Three leads, 2.4 to 2.5 mm thick, pass up a hollow steel spindle that turns 160 degrees each way. This part turns with the spindle and keeps them off its steel.

- Datum: the spindle's lower end. The bore is 13.05 mm, the upper end lies at 29.8 mm, and its mouth there is chamfered by 1 mm.
- A fixed guide nose, 10.9 mm across outside and 8.5 mm in bore, reaches 5.8 mm into the lower end. It must never touch this part.
- The leads bend away just above the upper end, so no steel edge may meet them there.
- Plugs with a section of up to 7.3 x 2.3 mm must pass through.
- Dry, indoors, 0 to 40 °C; no load but the rubbing of the leads.
- 4,000 a year.

A plain tube does this job, so I cut it from extruded PA6, which is smooth and wears well against cable jackets. The outside is 13 mm and leaves a thin bond gap in the bore. A wall of 0.75 mm leaves 11.5 mm inside, enough for the leads and the largest plug.

That bore is also 3 mm wider than the guide's, so leads that leave the nose start 1.5 mm clear of the turning wall. The tube begins 1 mm above the nose and ends 0.5 mm above the spindle, which gives a length of 23.5 mm. Standing proud, it covers the steel mouth where the leads bend away. Tumbling after the saw rounds both ends, so no burr can cut a jacket.

The part in build123d (millimetres):

```python
"""Pan cable liner.

z = 0 is the tube's own lower end, which sits 6.8 mm above the spindle's lower end.
GUIDE_TOP (the nose's tip) and HUB_TOP (the tube's upper end) are heights above the surface
the camera stands on, 18.2 mm below the spindle's lower end.
"""

from build123d import *

PAN_LINER = 0.75
PAN_BORE = 13
GUIDE_TOP = 24
GUIDE_GAP = 1
HUB_TOP = 48.5
UP = (Align.CENTER, Align.CENTER, Align.MIN)


def make_ring(bore, outside, high):
    with BuildPart() as ring:
        Cylinder(outside / 2, high, align=UP)
        Cylinder(bore / 2, high, align=UP, mode=Mode.SUBTRACT)
    return ring.part


PAN_LINER_L = HUB_TOP - GUIDE_TOP - GUIDE_GAP
bore = PAN_BORE
wall = PAN_LINER
length = PAN_LINER_L

result = make_ring(bore - 2 * wall, bore, length)
```
